Laser light must not shine out between a cabin door and its post. Design the screen that blocks it on the inside.

Datum: the post's side towards the opening. The post is 60 mm wide, and its back face is flat steel. The door's edge member leaves a gap of 7 mm beside the post, 50 mm deep from front to back. The back of this member lies 70 mm in front of the post's back face. The door swings outward below its hinge. Its top edge, above the hinge, swings inward and comes up to 12 mm behind the post's back face, but no lower than 31 mm below the hinge.

Screen the gap from 80 to 975 mm below the hinge; other parts cover the rest. It sees stray light and dust, and carries no load. 400 a year.

A straight ray can leave only if it fits the gap, so it may lean by 7 mm in 50 mm at most. Traced back 70 mm to the rear of the post, such a ray lies no more than 7 + 10 = 17 mm into the opening. Anything opaque that stands out further than this blocks them all.

A flat strip on the back of the post is enough. It stands out 45 mm, 28 mm more than needed, which also catches shallow reflections and covers an ill-fitting door. Another 50 mm lies on the post for welding. That makes 95 x 895 mm.

The strip is laser-cut from 2 mm DC01. It carries nothing, but at this thickness it welds to the post without burning through and stays straight. It needs no holes or bends.

CAD program (CadQuery, mm):

```python
"""Jamb liner. x is measured from the middle of the doorway, and the post's side towards the opening lies at x = 1115; y runs up from the hinge."""

import cadquery as cq

LINER_XS, LINER_US, LINER_T = (1070, 1165), (-975, -80), 2

liner = (
    cq.Workplane("XY")
    .center(sum(LINER_XS) / 2, sum(LINER_US) / 2)
    .box(LINER_XS[1] - LINER_XS[0], LINER_US[1] - LINER_US[0], LINER_T)
)

result = liner
```
